This is the frame of a small steering servo, between a top case and a bottom cover. 20,000 a year. Datum: centre of the lower seam, z up, x towards the lead; millimetres.

- Passes a 41 × 20.5 opening; upper seam at z 21.7.
- Motor, 17 × 18, hangs at x −9.75, front face at z 19.7: pilot 6 × 0.7, M1.6 screws at y ±5. Its 4.44 pinion reaches z 23.4.
- The pinion drives a wheel at x −0.75, radius 7.38, z 22.15 to 23.15. Below it, a 3.6 bush fills z 20.3 to 21.9.
- A 2.015 pin over the motor, held from z 24.55 to 26.55, takes 40 N sideways. A bell of 7.2 bore turns round its support.
- Bearing, bore 6, at x 10, z 23.6 to 26.6, held by its inner ring: up to 230 N. A 3 mm sensor shaft rises through it.
- Sensor face at z 16.3: pilot 4.4 × 4.5, 1.7 tapping screws at y ±6.6.
- Control board, 35.5 × 17 with its corners cut off, starts at x −18.5 and lies at z 0.75 to 1.55. The frame holds it down.
- The lead's rubber strain relief sits in the end wall at x 20, from z 0 up. Its neck, 5.5 wide and 3.15 high, is squeezed to 5.2 × 3.
- Four 2 mm screws pass at (±17.8, ±7.8).
- Dust and splashes: a 0.7 O-ring seals each seam, inside the screws.

Nearly everything hangs on one deck, so one moulding in glass-filled PBT sets their centres. The bearing and pin seats need 0.02 mm, which a mould doesn't hold. They are moulded with 0.1 mm of stock and finished together.

The deck is 2 mm thick. The bearing sits on a hollow post, with a bore of about 3.5 mm for the sensor shaft. 230 N acting 3.4 mm above the deck bends it with about 37 MPa, which the plastic carries.

The outer pin has to stand where the motor pinion is, so a tower bridges the pinion. It is 6.6 mm across, 0.3 mm clear of the bell all round, and cut flat towards the wheel so that the teeth can meet. The pin gets 2 mm of seat, with 0.85 mm of plastic between it and the pinion's room.

A lip 2 mm high locates the top case. Screw bores are cored from both ends, which halves the taper over 21.7 mm.

The part in FreeCAD (millimetres):

```python
"""Middle case."""

import math
import FreeCAD as App
import Part
from FreeCAD import Vector


class Gear:
    def __init__(self, module, teeth):
        self.module = module
        self.teeth = teeth


LENGTH = 40
WIDTH = 20
CORNER_R = 1
WALL = 1.25
DRAFT = 0.5
CORE_DRAFT, INSIDE_R = 0.75, 0.4
SEAM_CHAMFER = 0.2
COVER_H, MIDDLE_H = 2.3, 21.7
SCREW_X, SCREW_Y = 17.8, 7.8
SCREW_PLAY = 0.1
SCREW_HEAD_H = 1.4
SCREW_BORE = 2.3
SCREW_WAIST = 2.1
ROOM_CUT, ROOM_R = 5.3, 2
LIP_PLAY = 0.05
LIP_W = 1
DECK_LIP_H = 2
COVER_LIP_H = 0.6
LEAD_IN = 0.3
SEAT_STOCK = 0.1
MOTOR_PINION, FIRST_WHEEL = Gear(0.3, 12), Gear(0.3, 48)
THIRD_PINION, OUTPUT_WHEEL = Gear(0.5, 10), Gear(0.5, 33)
OUTPUT_X = 10
CENTRE_X = OUTPUT_X - OUTPUT_WHEEL.module * (OUTPUT_WHEEL.teeth + THIRD_PINION.teeth) / 2
MOTOR_X = CENTRE_X - FIRST_WHEEL.module * (FIRST_WHEEL.teeth + MOTOR_PINION.teeth) / 2
PIN_SEAT_D = 2
OUTER_PIN_L = 9
PIN_ROOM = 0.3
PRESS, END_PLAY, GEAR_PLAY, EDGE = 0.02, 0.1, 0.05, 0.1
FIRST_HUB_L = 1.2
FIRST_PINION_L = 2.3
BELL_H = 5.15
BELL_WEB = 2
SECOND_PINION_L = 3.5
THIRD_FACE = 1.8
THIRD_PINION_L = 4.8
BUSH_D = 3.6
DECK_BUSH_L = 1.6
ROOF_BUSH_L = 1.7
BUSH_PROUD = 0.2
BUSH_MOUTH = 0.15
BEARING_BORE = 6
BEARING_W = 3
INNER_RING_D = 7.2
POST_D = BEARING_BORE + PRESS
BUSH_SEAT_D = BUSH_D - PRESS
FIRST_Z = BUSH_PROUD + GEAR_PLAY
THIRD_Z = FIRST_Z + FIRST_HUB_L + FIRST_PINION_L + GEAR_PLAY
TRAIN_TOP = THIRD_Z + THIRD_PINION_L + THIRD_FACE
SECOND_Z = TRAIN_TOP - SECOND_PINION_L - BELL_H
DECK_BUSH_Z = BUSH_PROUD - DECK_BUSH_L
ROOF_BUSH_Z = TRAIN_TOP + GEAR_PLAY
ROOF_BUSH_TOP = ROOF_BUSH_Z + ROOF_BUSH_L
OUTPUT_Z = 1.9
TOWER_TOP = SECOND_Z + BELL_H - BELL_WEB - GEAR_PLAY
OUTER_PIN_Z = ROOF_BUSH_TOP - PIN_ROOM - OUTER_PIN_L
DECK_T = 2
TOWER_D, TOWER_FLAT, TOWER_H, TOWER_BORE, TOWER_BORE_H, TOWER_NOSE_D = 6.6, 1.3, 3.3, 4.9, 2, 3.6
POST_BORE, POST_FLAT = 3.4, 2.2
PARTITION_BORE, PARTITION_T, PARTITION_FROM = 17.3, 1.5, 3.2
LEDGE_W, LEDGE_L = 1.5, 2.2
EAR_PAD_D, EAR_PAD_H, EAR_PILOT, EAR_PILOT_DEPTH = 3.8, 3.4, 1.4, 4.7
NOTCH_H = 1.2
MOTOR_BOSS_D = 6
MOTOR_BOSS_H = 0.7
MOTOR_PCD = 10
MOTOR_SCREW_D = 1.6
POT_BUSH_D = 4.4
POT_BUSH_H = 4.5
EAR_Y = 6.6
BOARD_T = 0.8
BOARD_PLAY = 0.15
NECK_W = 5.2
NECK_H = 3
BASE = SCREW_HEAD_H - NOTCH_H
LOWER_SEAM = BASE + COVER_H
BOARD_Z = LOWER_SEAM + COVER_LIP_H + BOARD_PLAY
BOARD_TOP = BOARD_Z + BOARD_T
SCREW_PLACES = [(i * SCREW_X, j * SCREW_Y) for i in (-1, 1) for j in (-1, 1)]


def tan(degrees):
    return math.tan(math.radians(degrees))


def edges_at(shape, z):
    return [e for e in shape.Edges if abs(e.CenterOfMass.z - z) < EDGE]


def rounded_polygon(corners, z, radius):
    points = [Vector(x, y, z) for x, y in corners]
    arcs = []
    for i, p in enumerate(points):
        u = (points[i - 1] - p).normalize()
        v = (points[(i + 1) % len(points)] - p).normalize()
        half = u.getAngle(v) / 2
        reach = radius / math.tan(half)
        middle = p + (u + v).normalize() * (radius / math.sin(half) - radius)
        arcs.append((p + u * reach, middle, p + v * reach))
    edges = []
    for i, (start, middle, end) in enumerate(arcs):
        edges.append(Part.Arc(start, middle, end).toShape())
        edges.append(Part.LineSegment(end, arcs[(i + 1) % len(arcs)][0]).toShape())
    return Part.Wire(edges)


def case_outline(z, shrink=0):
    x, y = LENGTH / 2 - shrink, WIDTH / 2 - shrink
    return rounded_polygon([(x, -y), (x, y), (-x, y), (-x, -y)], z, CORNER_R - shrink)


def room_outline(z, grow=0):
    """The inside of the case at its seams: the corners are cut off for the screws."""
    x, y = LENGTH / 2 - WALL + grow, WIDTH / 2 - WALL + grow
    c = ROOM_CUT + grow * (2 - math.sqrt(2))
    corners = [(x, c - y), (x, y - c), (x - c, y), (c - x, y),
               (-x, y - c), (-x, c - y), (c - x, -y), (x - c, -y)]
    return rounded_polygon(corners, z, ROOM_R + grow)


def partition_outline(z, shrink=0):
    outer = PARTITION_BORE / 2 + PARTITION_T - shrink
    inner = PARTITION_BORE / 2 + shrink
    x = PARTITION_FROM + shrink
    y_outer, y_inner = math.sqrt(outer**2 - x**2), math.sqrt(inner**2 - x**2)
    a, b = Vector(MOTOR_X + x, -y_outer, z), Vector(MOTOR_X + x, y_outer, z)
    c, d = Vector(MOTOR_X + x, y_inner, z), Vector(MOTOR_X + x, -y_inner, z)
    return Part.Wire([
        Part.Arc(a, Vector(MOTOR_X + outer, 0, z), b).toShape(),
        Part.LineSegment(b, c).toShape(),
        Part.Arc(c, Vector(MOTOR_X + inner, 0, z), d).toShape(),
        Part.LineSegment(d, a).toShape(),
    ])


def ear_pad_outline(z, shrink=0):
    r = EAR_PAD_D / 2 - shrink
    end = WIDTH / 2 - WALL - shrink
    a, b = Vector(OUTPUT_X - r, EAR_Y, z), Vector(OUTPUT_X + r, EAR_Y, z)
    c, d = Vector(OUTPUT_X + r, end, z), Vector(OUTPUT_X - r, end, z)
    return Part.Wire([
        Part.Arc(a, Vector(OUTPUT_X, EAR_Y - r, z), b).toShape(),
        Part.LineSegment(b, c).toShape(),
        Part.LineSegment(c, d).toShape(),
        Part.LineSegment(d, a).toShape(),
    ])


def tapered_block(length, width, height, draft):
    """Block centred on the origin, narrowing from z = 0 to z = height."""
    sections = []
    for z in (0, height):
        shrink = abs(z) * tan(draft)
        x, y = length / 2 - shrink, width / 2 - shrink
        sections.append(Part.makePolygon([
            Vector(-x, -y, z), Vector(x, -y, z), Vector(x, y, z), Vector(-x, y, z), Vector(-x, -y, z),
        ]))
    return Part.makeLoft(sections, True, True)


stock = 0

under, board_top = MIDDLE_H - DECK_T, BOARD_TOP - LOWER_SEAM
case = Part.makeLoft([case_outline(0), case_outline(MIDDLE_H, MIDDLE_H * tan(DRAFT))], True, True)
case = case.makeChamfer(SEAM_CHAMFER, edges_at(case, MIDDLE_H))

# Room under the deck, and the lip on it
room = Part.makeLoft([room_outline(0), room_outline(under, -under * tan(DRAFT))], True, True)
room = room.makeFillet(INSIDE_R, edges_at(room, under))
lip = Part.Face(room_outline(MIDDLE_H, -LIP_PLAY)).extrude(Vector(0, 0, DECK_LIP_H))
lip = lip.makeChamfer(LEAD_IN, edges_at(lip, MIDDLE_H + DECK_LIP_H))
lip = lip.cut(Part.Face(room_outline(MIDDLE_H, -LIP_PLAY - LIP_W)).extrude(Vector(0, 0, DECK_LIP_H)))
case = case.cut(room).fuse(lip).removeSplitter()

# Curved wall round the motor and two corner ribs: their ends hold the board down
rib_h = under - board_top
ribs = [Part.makeLoft([partition_outline(under), partition_outline(board_top, rib_h * tan(CORE_DRAFT))], True, True)]
for side in (-1, 1):
    rib = tapered_block(LEDGE_L, LEDGE_W, -rib_h, CORE_DRAFT)
    rib.rotate(Vector(0, 0, 0), Vector(0, 0, 1), 45 * side)
    rib.translate(Vector(LENGTH / 2 - WALL - ROOM_CUT / 2, side * (WIDTH / 2 - WALL - ROOM_CUT / 2), under))
    ribs.append(rib)
case = case.multiFuse(ribs).removeSplitter()

# Pads for the potentiometer's ears, tied to the walls
pad = Part.makeLoft(
    [ear_pad_outline(under), ear_pad_outline(under - EAR_PAD_H, EAR_PAD_H * tan(CORE_DRAFT))], True, True
)
case = case.multiFuse([pad, pad.mirror(Vector(0, 0, 0), Vector(0, 1, 0))]).removeSplitter()
for y in (-EAR_Y, EAR_Y):
    case = case.cut(Part.makeCylinder(EAR_PILOT / 2, EAR_PILOT_DEPTH, Vector(OUTPUT_X, y, under - EAR_PAD_H)))

# Hollow post for the lower bearing; its shoulder is cut back for the first wheel
post_h = OUTPUT_Z + BEARING_W - END_PLAY
post_base = Vector(OUTPUT_X, 0, MIDDLE_H)
shoulder = Part.makeCylinder(INNER_RING_D / 2, OUTPUT_Z, post_base)
shoulder = shoulder.cut(
    Part.makeBox(WIDTH, WIDTH, OUTPUT_Z, Vector(OUTPUT_X - POST_FLAT - WIDTH, -WIDTH / 2, MIDDLE_H))
)
seat = Part.makeCylinder(POST_D / 2 + SEAT_STOCK, OUTPUT_Z, post_base)
post = Part.makeCylinder(POST_D / 2 + stock, post_h, post_base)
post = post.makeChamfer(LEAD_IN + stock, edges_at(post, MIDDLE_H + post_h))
case = case.multiFuse([shoulder, seat, post]).removeSplitter()
bore_base = Vector(OUTPUT_X, 0, under)
for tool in (
    Part.makeCone(POST_BORE / 2 + (DECK_T + post_h) * tan(CORE_DRAFT), POST_BORE / 2, DECK_T + post_h, bore_base),
    Part.makeCylinder(POT_BUSH_D / 2 + LIP_PLAY, POT_BUSH_H - EAR_PAD_H + LEAD_IN, bore_base),
    Part.makeCone(POT_BUSH_D / 2 + LIP_PLAY + LEAD_IN, POT_BUSH_D / 2 + LIP_PLAY, LEAD_IN, bore_base),
):
    case = case.cut(tool)

# Tower over the motor pinion, open toward the first wheel; it carries the outer pin
tower_base = Vector(MOTOR_X, 0, MIDDLE_H)
lean = TOWER_H * tan(DRAFT)
tower = Part.makeCone(TOWER_D / 2, TOWER_D / 2 - lean, TOWER_H, tower_base)
flat_x = MOTOR_X + TOWER_FLAT
opening = Part.Face(Part.makePolygon([
    Vector(flat_x, -WIDTH / 2, MIDDLE_H),
    Vector(flat_x + WIDTH, -WIDTH / 2, MIDDLE_H),
    Vector(flat_x + WIDTH, -WIDTH / 2, MIDDLE_H + TOWER_H),
    Vector(flat_x - lean, -WIDTH / 2, MIDDLE_H + TOWER_H),
    Vector(flat_x, -WIDTH / 2, MIDDLE_H),
])).extrude(Vector(0, WIDTH, 0))
nose = Part.makeCone(TOWER_NOSE_D / 2 + TOWER_TOP * tan(CORE_DRAFT), TOWER_NOSE_D / 2, TOWER_TOP, tower_base)
case = case.multiFuse([tower.cut(opening), nose]).removeSplitter()
case = case.cut(
    Part.makeCylinder(PIN_SEAT_D / 2 - stock, TOWER_TOP - OUTER_PIN_Z, Vector(MOTOR_X, 0, MIDDLE_H + OUTER_PIN_Z))
)
case = case.cut(
    Part.makeCone(
        PIN_SEAT_D / 2 - stock, PIN_SEAT_D / 2 + EDGE, EDGE + stock,
        Vector(MOTOR_X, 0, MIDDLE_H + TOWER_TOP - EDGE - stock),
    )
)

# Motor seat and screw holes
motor_base = Vector(MOTOR_X, 0, under)
case = case.cut(Part.makeCone(TOWER_BORE / 2 + LIP_PLAY, TOWER_BORE / 2, DECK_T + TOWER_BORE_H, motor_base))
case = case.cut(Part.makeCylinder(MOTOR_BOSS_D / 2 + LIP_PLAY, MOTOR_BOSS_H + END_PLAY, motor_base))
for y in (-MOTOR_PCD / 2, MOTOR_PCD / 2):
    case = case.cut(Part.makeCylinder(MOTOR_SCREW_D / 2 + SCREW_PLAY, DECK_T, Vector(MOTOR_X, y, under)))

# Seat for the centre bush
seat_r = BUSH_SEAT_D / 2
case = case.cut(Part.makeCylinder(seat_r - stock, -DECK_BUSH_Z, Vector(CENTRE_X, 0, MIDDLE_H + DECK_BUSH_Z)))
case = case.cut(
    Part.makeCone(
        seat_r - stock, seat_r + BUSH_MOUTH, BUSH_MOUTH + stock,
        Vector(CENTRE_X, 0, MIDDLE_H - BUSH_MOUTH - stock),
    )
)

# Screw bores, cored from both ends
for x, y in SCREW_PLACES:
    case = case.cut(Part.makeCone(SCREW_WAIST / 2, SCREW_BORE / 2, MIDDLE_H / 2, Vector(x, y, MIDDLE_H / 2)))
    case = case.cut(Part.makeCone(SCREW_BORE / 2, SCREW_WAIST / 2, MIDDLE_H / 2, Vector(x, y, 0)))

# Notch for the strain relief
notch = tapered_block(4 * WALL, NECK_W, NECK_H, CORE_DRAFT)
notch.translate(Vector(LENGTH / 2, 0, 0))
case = case.cut(notch)

result = case.removeSplitter()
Part.show(result)
```
